The head of a robot wrist tilts ±120° in a fork and holds the right-angle drive to the tool flange.

Datum: tilt axis y crossing tool axis x.

- Fork: cheeks at y = ±37, bottom at x = −65.
- Tilt drive: 46 mm output, face at y = −33, six M4 threads on a 27 mm circle. An 8 × 16 × 5 bearing for its input shaft sits behind that face.
- Opposite side: trunnion with a 35 mm spigot and six M3 screws on a 42.5 mm circle, seated at y = 35.
- Tool drive: 55 mm case seated at x = 48, six M3 screws on a 49 mm circle. Its 42 mm bearing carrier reaches back to x = 33.
- Tail cap: 42 mm spigot, seated at x = −44, four M3 screws on a 51 mm circle.
- Two mitre gears, 32 mm across, run in grease where the axes cross.
- 180 N at the flange; 29 N m peak about y.
- A 4 mm pin at x = −38, from the trunnion's side, sets the tilt zero.
- 300 a year.

Two crossing bores must be square and share one grease room. A single casting, bored from four sides, does that. A356 keeps the tip of the arm light, and one core forms the 38 mm room, which leaves about 3 mm round the gear on the tool axis.

The body is 70 mm wide, 2 mm clear of each cheek. Its outside is a smooth oval with a round boss on the tilt axis.

The tilt drive's screws are driven from inside. The 35 mm trunnion bore therefore runs right across to y = −24, where it leaves a flat 9 mm floor for their heads. An O-ring groove outside those screws keeps the grease in, and the small bearing's seat is bored from the same face.

At the front, the 55 mm seat and the 42 mm carrier bore lie on one axis, so gear and reducer line up. Two M10 × 1 ports, above and below, let fresh grease push out the old.

CAD program (FreeCAD, mm):

```python
"""Wrist head."""

import math
import FreeCAD as App
import Part
from FreeCAD import Vector


def plane(origin, x_dir, normal):
    return App.Placement(origin, App.Rotation(x_dir, normal.cross(x_dir), normal, "ZXY"))


def top(z, x=0, y=0):
    return plane(Vector(x, y, z), Vector(1, 0, 0), Vector(0, 0, 1))


def under(z, x=0, y=0):
    return plane(Vector(x, y, z), Vector(1, 0, 0), Vector(0, 0, -1))


def near(y, x=0, z=0):
    return plane(Vector(x, y, z), Vector(1, 0, 0), Vector(0, -1, 0))


def far(y, x=0, z=0):
    return plane(Vector(x, y, z), Vector(1, 0, 0), Vector(0, 1, 0))


def front(x, y=0, z=0):
    return plane(Vector(x, y, z), Vector(0, 1, 0), Vector(1, 0, 0))


def rear(x, y=0, z=0):
    return plane(Vector(x, y, z), Vector(0, -1, 0), Vector(-1, 0, 0))


def polar(radius, angle, about=(0, 0)):
    return about[0] + radius * math.cos(math.radians(angle)), about[1] + radius * math.sin(math.radians(angle))


def circle_of(pcd, count, start=0):
    return [polar(pcd / 2, start + 360 * k / count) for k in range(count)]


PITCH = {2: 0.4, 3: 0.5, 4: 0.7, 5: 0.8, 6: 1, 8: 1.25, 10: 1.5, 16: 2}
CLEAR = {2: 2.4, 3: 3.4, 4: 4.5, 5: 5.5, 6: 6.6, 8: 9, 10: 11, 16: 18}
CENTRE = ((0, 0),)
LEAD_IN = 0.8
PLAY = 0.1
RING_SLIP = 0.02
WRIST_ZERO_PIN = 4
PORT_PITCH, PORT_THREAD = 1, 11  # grease ports, for DIN 906 M10 x 1 plugs


def turned(outside):
    """A body about z from its outside, a list of (diameter, z) with z rising."""
    points = [(0, outside[0][1]), *outside, (0, outside[-1][1])]
    points = [Vector(d / 2, 0, z) for d, z in points]
    profile = Part.Face(Part.makePolygon(points + points[:1]))
    return profile.revolve(Vector(0, 0, 0), Vector(0, 0, 1), 360)


def put(face, shape, at=CENTRE):
    """Copies of a feature at each point of a face."""
    return [shape.transformed((face * App.Placement(Vector(x, y, 0), App.Rotation())).toMatrix()) for x, y in at]


def cut(part, *groups):
    """Machines groups of holes into a part."""
    for kind, face, d, depth, at in groups:
        if kind == "tap":
            wall = [(d - PITCH[d], -depth - 2 * PITCH[d]), (d - PITCH[d], -depth), (d, -depth), (d, 0)]
        elif kind == "port":
            wall = [(d - PORT_PITCH, -depth), (d - PORT_PITCH, -PORT_THREAD), (d, -PORT_THREAD), (d, 0)]
        elif kind == "bore":
            wall = [(d, -depth), (d, -LEAD_IN), (d + 2 * LEAD_IN, 0)]
        else:
            wall = [(d, -depth), (d, 0)]
        for tool in put(face, turned(wall), at):
            part = part.cut(tool)
    return part


CORD, GROOVE_DEPTH, GROOVE_W = 2, 1.6, 2.8  # O-rings, squeezed by a fifth
J5_CASE, J5_FACE, J5_OUTPUT, J5_OUT_PATTERN = 20, 29, 46, circle_of(27, 6, 30)
J6_OD, J6_PATTERN = 55, circle_of(49, 6, 30)
SPACER_L = 5
BEVEL_MOUNT = 28
CHEEK_SEAT_Y = 42
HEAD_Y, HEAD_R, HEAD_TAIL, HEAD_NOSE, HEAD_ROOM = 35, 37.5, -44, 62, 38
HEAD_SECTIONS = [(HEAD_TAIL, 32, 35), (-20, 33.5, 38.5), (15, 33.5, 38.5), (42, 33.5, 37), (HEAD_NOSE, 34, 34)]  # x, half width, half height
J5_OUT_Y, HEAD_FLOOR_Y, TRUNNION_PILOT, J6_SEAT_X = J5_FACE - CHEEK_SEAT_Y - J5_CASE, -24, 35, 48
TRUNNION_PATTERN, TAIL_PATTERN = circle_of(42.5, 6, 30), circle_of(51, 4, 45)
TAIL_PILOT = 42
CROSS_BEARING = (8, 16, 5)
J5_OUTPUT_RING = 36
CARRIER_D, CARRIER_X = 42, BEVEL_MOUNT + SPACER_L  # the carrier of the bearing behind the driven mitre gear
J5_ZERO_AT = (-38, 0)
BEARING_DEPTH = CROSS_BEARING[2] + PLAY

# kind, face, diameter, depth, points
HEAD_PILOT = ("bore", near(-HEAD_Y), J5_OUTPUT, HEAD_Y + J5_OUT_Y, CENTRE)
HEAD_HOLES = ("drill", near(J5_OUT_Y), CLEAR[4], HEAD_FLOOR_Y - J5_OUT_Y, J5_OUT_PATTERN)
J5_BEARING_BORE = ("bore", near(J5_OUT_Y), CROSS_BEARING[1] + RING_SLIP, BEARING_DEPTH, CENTRE)
J5_BEARING_RELIEF = ("drill", near(J5_OUT_Y + BEARING_DEPTH), 14, 1, CENTRE)
HEAD_ZERO = ("ream", far(HEAD_Y), WRIST_ZERO_PIN, 9, [J5_ZERO_AT])
HEAD_PORTS = [("port", face, 10, 23, CENTRE) for face in (top(39, 10), under(-39, -20))]  # fresh grease goes in over the mitre gears, and the old leaves behind them
HEAD_CROSS_BORE = ("bore", far(HEAD_Y), TRUNNION_PILOT, HEAD_Y - HEAD_FLOOR_Y, CENTRE)
TRUNNION_THREADS = ("tap", far(HEAD_Y), 3, 9, TRUNNION_PATTERN)
J6_UNIT_BORE = ("bore", front(HEAD_NOSE), J6_OD, HEAD_NOSE - J6_SEAT_X, CENTRE)
J6_UNIT_THREADS = ("tap", front(J6_SEAT_X), 3, 8, J6_PATTERN)
CARRIER_BORE = ("bore", front(J6_SEAT_X), CARRIER_D, J6_SEAT_X - CARRIER_X, CENTRE)
TAIL_BORE = ("bore", rear(HEAD_TAIL), TAIL_PILOT, 8, CENTRE)
TAIL_THREADS = ("tap", rear(HEAD_TAIL), 3, 8, TAIL_PATTERN)


def drum():
    """The cross drum about z, drafted both ways from z = 0, with rounded rims."""
    rim, middle, r = HEAD_R - 2.5, HEAD_R - 1, 1.5
    lean = math.atan2(middle - rim, HEAD_Y)
    half = (math.pi / 2 + lean) / 2
    u, v = rim - r / math.tan(half), HEAD_Y - r  # centre of the rounding

    def on_arc(angle, side):
        return Vector(u + r * math.cos(angle), 0, side * (v + r * math.sin(angle)))

    low = [Vector(u, 0, -HEAD_Y), on_arc(half, -1), on_arc(lean, -1)]
    high = [on_arc(lean, 1), on_arc(half, 1), Vector(u, 0, HEAD_Y)]
    start, waist, end = Vector(0, 0, -HEAD_Y), Vector(middle, 0, 0), Vector(0, 0, HEAD_Y)
    wire = Part.Wire([
        Part.LineSegment(start, low[0]).toShape(),
        Part.Arc(*low).toShape(),
        Part.LineSegment(low[2], waist).toShape(),
        Part.LineSegment(waist, high[0]).toShape(),
        Part.Arc(*high).toShape(),
        Part.LineSegment(high[2], end).toShape(),
        Part.LineSegment(end, start).toShape(),
    ])
    return Part.Face(wire).revolve(Vector(0, 0, 0), Vector(0, 0, 1), 360)


def wrist_head_body():
    """The wrist head as the pattern gives it, parted at y = 0."""
    sections = []
    for x, width, height in HEAD_SECTIONS:
        ellipse = Part.Ellipse(Vector(x, 0, height + 0.01), Vector(x, -width, 0), Vector(x, 0, 0))
        sections.append(Part.Wire([ellipse.toShape()]))
    body = Part.makeLoft(sections, True, False, False, 8)
    body = body.fuse(put(near(0), drum())[0])
    # the seams where the drum leaves the loft, clear of both ends
    seams = [
        e for e in body.Edges
        if isinstance(e.Curve, Part.BSplineCurve)
        and e.BoundBox.XMin > HEAD_TAIL + 1
        and e.BoundBox.XMax < HEAD_NOSE - 1
    ]
    return body.makeFillet(8, seams)


def face_groove(bore):
    """The groove of an O-ring in a flat face."""
    return washer(bore + CORD - GROOVE_W, bore + CORD + GROOVE_W, GROOVE_DEPTH)


def washer(bore, outside, thickness):
    return Part.makeCylinder(outside / 2, thickness).cut(Part.makeCylinder(bore / 2, thickness))


part = wrist_head_body()
part = part.cut(put(front(0), turned([(HEAD_ROOM, HEAD_TAIL), (HEAD_ROOM, HEAD_NOSE)]))[0])
part = cut(part, HEAD_PILOT, HEAD_HOLES, HEAD_CROSS_BORE, TRUNNION_THREADS, J6_UNIT_BORE, J6_UNIT_THREADS, TAIL_BORE, TAIL_THREADS)
part = cut(part, J5_BEARING_BORE, J5_BEARING_RELIEF, CARRIER_BORE, HEAD_ZERO, *HEAD_PORTS)
part = part.cut(put(far(J5_OUT_Y), face_groove(J5_OUTPUT_RING))[0])

result = part.removeSplitter()
Part.show(result)
```
